- Ends a drilling quill's stroke, above at the housing and below on a stop nut. Datum: the M12 depth screw's axis and the upper stop face, quill raised.
- Quill: a flat seat 24.5 behind the axis, from 4 to 22.2 down, cut 1.3 deep into its 85.7 diameter.
- Housing: a window 20.2 wide behind the axis, from 18 back to the quill; before it, a recess 40 wide. Room in front: 18.
- A 0.6 mm shield round the quill reaches 3.5 down, about 22.5 behind the axis.
- The nut, 32 across, pushes up with 1,460 N (100 N x 197 / 13.5 at the lever).
- In the last 3 mm upward it must lift a 3 mm pin that runs front to back, 27 left of the axis, and ends centred 3 down.
- Coolant, chips. 300 yearly.

The nut pushes 24.5 mm away from the quill, so the joint matters most. The neck is 18 high in a seat of 18.2 and bears on its upper wall. That contact is a thin segment of about 19 mm2, so 1,460 N presses it with 77 N/mm2. This suits C45, milled from flat bar.

One M8 screw, 7 mm below the neck's top edge, stops the block from tipping: 1,460 x 24.5 / 7 = 5.1 kN, well within an M8. Its head goes in from the front, across the hole for the depth screw, so it is tightened before that screw is fitted.

The neck is 20 wide. With 0.1 mm each side in the window, it also keeps the quill from turning. Its top is 4 mm lower than the head's, which leaves room for the shield.

The head is 28 wide and 22 high, with a 12.5 mm hole that clears the depth screw. A 3 mm hole in its left side, 6 down, holds a pin that comes up under the one to be lifted.

The model, in FreeCAD:

```python
"""Stop block, quill raised. The z axis is the quill's, and the front looks toward -y.
The brief's datum lies at x = 0, y = -66 (the depth screw's axis) and z = 62 (the upper stop face)."""

import FreeCAD as App
import Part
from FreeCAD import Vector

X, Y, Z = Vector(1, 0, 0), Vector(0, 1, 0), Vector(0, 0, 1)


def both_sides(half):
    """A whole outline from its half at u > 0."""
    return half + [(-u, v) for u, v in reversed(half)]


def upright_edges(shape, u, v):
    """The edges along z at (u, v) and (-u, v)."""
    return [
        e for e in shape.Edges
        if abs(abs(e.CenterOfMass.x) - u) < 1e-4
        and abs(e.CenterOfMass.y - v) < 1e-4
        and e.BoundBox.ZLength > 1
    ]


CLEAR = {3: 3.4, 4: 4.5, 5: 5.5, 6: 6.6, 8: 9, 10: 11, 12: 13.5, 16: 17.5}
FLATS = {3: 5.5, 4: 7, 5: 8, 6: 10, 8: 13, 10: 16, 12: 18, 16: 24}
CAP_HEAD = {**FLATS, 5: 8.5}


def clear(d, length, seat, way, sink=0):
    """Clearance hole for a cap screw; seat is the middle of the face under its head,
    way points out of the head, and sink is the room over the head's seat."""
    hole = Part.makeCylinder(CLEAR[d] / 2, length + 1, seat - way * length, way)
    if sink:
        hole = hole.fuse(Part.makeCylinder((CAP_HEAD[d] + 1.5) / 2, sink, seat, way))
    return hole


STOP_Y, STOP_BLOCK_Z, STOP_NECK_Z, STOP_FLAT, STOP_RECESS = -66, (40, 62), (40, 58), -41.5, -48
UPPER_LUG = (STOP_BLOCK_Z[1], 97)
LIFTER = (3, 26)
TAIL_PIN_Z = UPPER_LUG[0] - 3
LIFTER_PIN = Vector(-7.5, STOP_Y - 2, TAIL_PIN_Z - LIFTER[0])

height = STOP_BLOCK_Z[1] - STOP_BLOCK_Z[0]
corners = both_sides([(10, STOP_FLAT), (10, -51), (14, -55), (14, STOP_Y - 14)])
points = [Vector(u, v, STOP_BLOCK_Z[0]) for u, v in corners]
stop = Part.Face(Part.makePolygon(points + points[:1])).extrude(Z * height)
stop = stop.makeFillet(6.5, upright_edges(stop, 10, -51))
stop = stop.makeFillet(12, upright_edges(stop, 14, STOP_Y - 14))

bore = Part.makeCylinder(12.5 / 2, height + 2, Vector(0, STOP_Y, STOP_BLOCK_Z[0] - 1), Z)
recess = Part.makeBox(
    40,
    STOP_FLAT - STOP_RECESS + 1.5,
    STOP_BLOCK_Z[1] - STOP_NECK_Z[1] + 1,
    Vector(-20, STOP_RECESS - 0.5, STOP_NECK_Z[1]),
)
screw_hole = clear(8, 16, Vector(0, STOP_FLAT - 8, sum(STOP_BLOCK_Z) / 2), -Y, sink=35)
pin_hole = Part.makeCylinder(LIFTER[0] / 2, 12, LIFTER_PIN + X * 4, -X)

for tool in (bore, recess, screw_hole, pin_hole):
    stop = stop.cut(tool)

result = stop.removeSplitter()
Part.show(result)
```
